- Carries the torque of an underwater servo from its last gear out through the seals to the load: 2 N·m rated, 6 N·m at stall, ±135°.
- Datum: the case's front face, z inward.
- Load flange: 25-tooth servo spline, Ø5.94 over tips, Ø5.35 at the root, from z = -4.6 to -1; held by an M3 centre screw reaching 5.2 mm in.
- Two O-rings for a 6 mm shaft rub between z = 1.1 and 5.3.
- Bearings: 10 × 19 × 5 from z = 6.4, fitted from the front; 6 × 13 × 3.5 from z = 30.5, inner ring Ø8 outside, fitted from the rear.
- Gear: bore Ø9, from z = 12 to 19, fitted from the rear, with a 3 mm keyway.
- Magnet holder: Ø2.95 spigot, 3.5 mm long, bonded in at z = 37.
- To clear: the case wall's Ø6.2 hole, from z = 5.3 to 6.1; the third gear's wheel, whose tips pass 3.76 mm from the shaft's axis, from z = 19.25 to 22.45.
- Also 60 N across the flange, and 85 N inward from water pressure.
- Sea water ahead of the rings, grease behind. Yearly need: 600.

The spline is the weak point. Between its Ø5.35 root and the M3 hole, 6 N·m gives 221 MPa of shear. Annealed 316 would yield at about 3.2 N·m; strain-hardened bar with 515 MPa yield holds to 8 N·m. Hardened or not, 316 stands up to open sea water but can pit in the still water at the O-rings, and a pitted land leaks: rinse the servo in fresh water after each dive, and look the land over whenever the rings are changed.

The shaft is turned, the spline and key seat are milled, and journals, gear seat and seal land are ground in one holding, so they run true to each other.

Diameters step so that each piece passes its neighbours. The front bearing slides over the Ø6 seal land with 2 mm to spare all round, and so cannot scratch it. A Ø12 collar, 0.6 mm wide, stops the bearing on one side and the gear on the other. The gear seat is 0.02 mm over size for a press fit, with a key seat 1.8 mm deep.

A Ø7 shoulder meets the rear bearing's inner ring and passes on the 85 N. Relief grooves at both bearing shoulders let the rings seat squarely.

The part in CadQuery (millimetres):

```python
"""Output shaft. Its origin lies in the plane of the case's front face. The front bearing passes the seal land with 2 mm to spare all round."""

import math
import cadquery as cq


class Tapped:
    """A blind thread: its depth, and the diameter of its countersink."""

    def __init__(self, d, pitch, depth, mouth):
        self.d, self.pitch, self.depth, self.mouth = d, pitch, depth, mouth

    @property
    def drill(self):
        return self.d - self.pitch

    @property
    def drilled(self):
        return self.depth + 2 * self.pitch


class Bearing:
    """A ball bearing, with the outside of its inner ring and the bore of the shoulder behind its outer ring."""

    def __init__(self, bore, d, width, inner_d, shoulder_d):
        self.bore, self.d, self.width, self.inner_d, self.shoulder_d = bore, d, width, inner_d, shoulder_d


LEAD_IN = 0.3
OUTPUT_GEAR_WIDTH = 7
OUTPUT_GEAR_Z = 12
FLANGE_Z = -4.6
SPLINE_TEETH, SPLINE_D, SPLINE_ROOT_D, SPLINE_LENGTH = 25, 5.94, 5.35, 3.6  # the 25T servo spline, with grooves of 90 degrees
SHAFT_D = 6
SHAFT_END_PLAY = 0.1
SHAFT_BLEND = 0.4
COLLAR_D, BARREL_D, TAIL_D, RELIEF_DEPTH, RELIEF_WIDTH = 12, 7, 5.8, 0.15, 0.8
GEAR_BORE, GEAR_TIGHT = 9, 0.02  # the press fit alone holds 15 N m
GEAR_KEY = 3
GEAR_KEY_LENGTH = 6
KEY_SEAT_DEPTH = 1.8
SHAFT_HOLE = Tapped(3, 0.5, 6, 3.3)
FRONT_BEARING = Bearing(10, 19, 5, 12.9, 16)
REAR_BEARING = Bearing(6, 13, 3.5, 8, 10.5)
FRONT_SEAT_Z = 6.3
REAR_BEARING_Z = 30.5
FRONT_BEARING_Z = FRONT_SEAT_Z + SHAFT_END_PLAY
SHAFT_END_Z = 37
HOLDER_HOLE_D = 3
HOLDER_HOLE_DEPTH = 4
DRILL_POINT = 0.5 / math.tan(math.radians(118 / 2))


def turned(outline):
    """A solid of revolution about z, from its half section as (diameter, z)."""
    return (
        cq.Workplane("XZ")
        .polyline([(d / 2, z) for d, z in outline])
        .close()
        .revolve(360, (0, 0, 0), (0, 1, 0))
    )


def blind(hole):
    """The room of a tapped hole along +z, with its countersink and the drill's point."""
    point = hole.drilled + DRILL_POINT * hole.drill
    return turned([
        (0, 0), (hole.mouth, 0), (hole.d, (hole.mouth - hole.d) / 2), (hole.d, hole.depth),
        (hole.drill, hole.depth), (hole.drill, hole.drilled), (0, point)])


def seat(d, depth, lead_in=LEAD_IN):
    """The room of a flat-bottomed bore along +z, with its lead-in."""
    return turned([(0, 0), (d + 2 * lead_in, 0), (d, lead_in), (d, depth), (0, depth)])


def serrated(major, root_d):
    """The outline of the servo spline: the flanks of each groove meet square on root_d."""
    return (
        cq.Sketch()
        .circle(major / 2)
        .parray(root_d / 2 + math.sqrt(0.5), 0, 360, SPLINE_TEETH)
        .rect(1, 1, angle=45, mode="s")
        .reset()
    )


SPLINE_END_Z = FLANGE_Z + SPLINE_LENGTH
LAND_Z = SPLINE_END_Z + (SHAFT_D - SPLINE_ROOT_D) / 2
COLLAR_Z = FRONT_BEARING_Z + FRONT_BEARING.width
GEAR_END_Z = OUTPUT_GEAR_Z + OUTPUT_GEAR_WIDTH
JOURNAL_END_Z = REAR_BEARING_Z + REAR_BEARING.width
KEY_Z, KEY_FLOOR = OUTPUT_GEAR_Z + OUTPUT_GEAR_WIDTH / 2, GEAR_BORE / 2 - KEY_SEAT_DEPTH


def make_gear_key():
    """It lies as in the shaft, whose origin it shares."""
    return (
        cq.Workplane("YZ", origin=(KEY_FLOOR, 0, KEY_Z))
        .slot2D(GEAR_KEY_LENGTH, GEAR_KEY, 90)
        .extrude(GEAR_KEY)
    )


front, rear, gear_seat, blend_end = FRONT_BEARING.bore, REAR_BEARING.bore, GEAR_BORE + GEAR_TIGHT, FRONT_SEAT_Z + SHAFT_BLEND
front_relief, rear_relief = front - 2 * RELIEF_DEPTH, rear - 2 * RELIEF_DEPTH

# Spline with its lead-in; the grooves run out into the seal land
spline = (
    cq.Workplane("XY", origin=(0, 0, FLANGE_Z))
    .placeSketch(serrated(SPLINE_D, SPLINE_ROOT_D))
    .extrude(LAND_Z - FLANGE_Z)
    .cut(turned([(SPLINE_D - 2 * LEAD_IN, FLANGE_Z), (COLLAR_D, FLANGE_Z), (SPLINE_D + 2 * LEAD_IN, FLANGE_Z + 2 * LEAD_IN)]))
)
body = turned([
    (0, SPLINE_END_Z - LEAD_IN), (SPLINE_ROOT_D - 2 * LEAD_IN, SPLINE_END_Z - LEAD_IN), (SHAFT_D, LAND_Z), (SHAFT_D, FRONT_SEAT_Z),
    (SHAFT_D + 2 * SHAFT_BLEND, blend_end), (front - 2 * LEAD_IN, blend_end), (front, blend_end + LEAD_IN),
    (front, COLLAR_Z - RELIEF_WIDTH), (front_relief, COLLAR_Z - RELIEF_WIDTH), (front_relief, COLLAR_Z), (COLLAR_D, COLLAR_Z), (COLLAR_D, OUTPUT_GEAR_Z),
    (gear_seat, OUTPUT_GEAR_Z), (gear_seat, GEAR_END_Z - LEAD_IN), (gear_seat - 2 * LEAD_IN, GEAR_END_Z), (BARREL_D, GEAR_END_Z), (BARREL_D, REAR_BEARING_Z),
    (rear_relief, REAR_BEARING_Z), (rear_relief, REAR_BEARING_Z + RELIEF_WIDTH), (rear, REAR_BEARING_Z + RELIEF_WIDTH),
    (rear, JOURNAL_END_Z), (TAIL_D, JOURNAL_END_Z + LEAD_IN), (TAIL_D, SHAFT_END_Z - LEAD_IN),
    (TAIL_D - 2 * LEAD_IN, SHAFT_END_Z), (0, SHAFT_END_Z)])
holder_hole = seat(HOLDER_HOLE_D, HOLDER_HOLE_DEPTH).rotate((0, 0, 0), (1, 0, 0), 180)

result = (
    spline.union(body)
    .cut(make_gear_key())
    .cut(blind(SHAFT_HOLE).translate((0, 0, FLANGE_Z)))
    .cut(holder_hole.translate((0, 0, SHAFT_END_Z)))
)
```
